An 11 kg projector hangs level under a ceiling truss and has to be aimed on site. Three per system, 30 a year.

Datum: the middle of the projector's mounting face, which has four M6 threads at (±120, ±40). From the truss hang three M8 studs, at (228, 40), (228, −40) and (−228, 0). Nuts with spherical washers, 24 mm across, grip your piece from above and below on each stud. They set height, pitch and roll. Your piece must also allow ±2.5° of yaw about the datum, and then stay put once the nuts are tight.

The projector is 400 mm square. The room is heated and still; the only load is the projector's weight.

The nuts already do three of the four adjustments, so a flat plate with slots can do the last. It is laser-cut from 5 mm S235, 490 × 140 mm, with no bends.

Turning 2.5° moves a stud 228 × sin 2.5° = 10 mm along y, and the pair at x 228 also about 2 mm along x. With 8 mm studs, slots of 32 × 12 mm give ±12 and ±2 mm, so they just allow it. The 24 mm washers still cover the slots' width.

For stiffness, take half the weight, 54 N, at each screw row, 108 mm inside the studs. Less the two screw holes the plate is 127 mm wide there, so it bends with 54 × 108 / (127 × 5² / 6) = 11 MPa, and the middle sags less than 0.5 mm. The sag is constant, so it is aimed out once. Four 6.6 mm holes hold the projector.

The part in CadQuery (millimetres):

```python
"""Projector bracket."""

import cadquery as cq

CLEAR = {3: 3.4, 4: 4.5, 5: 5.5, 6: 6.6, 8: 9, 10: 11, 12: 13.5, 16: 17.5, 20: 22}  # ISO 273 medium


def corners(x, y):
    return [(x, y), (-x, y), (-x, -y), (x, -y)]


PROJECTOR_INSERTS = corners(120, 40)
MOUNT_L = 490
MOUNT_STUDS = [(228, 40), (228, -40), (-228, 0)]
AIM_W = 140
AIM_T = 5
AIM_SLOT = (32, 12)

bracket = (
    cq.Workplane("XY")
    .box(MOUNT_L, AIM_W, AIM_T, centered=(True, True, False))
    .edges("|Z")
    .fillet(5)
    .faces(">Z")
    .workplane(origin=(0, 0, AIM_T))
    .pushPoints(PROJECTOR_INSERTS)
    .hole(CLEAR[6])
    .faces(">Z")
    .workplane(origin=(0, 0, AIM_T))
    .pushPoints(MOUNT_STUDS)
    .slot2D(*AIM_SLOT, angle=90)
    .cutThruAll()
)

result = bracket
```
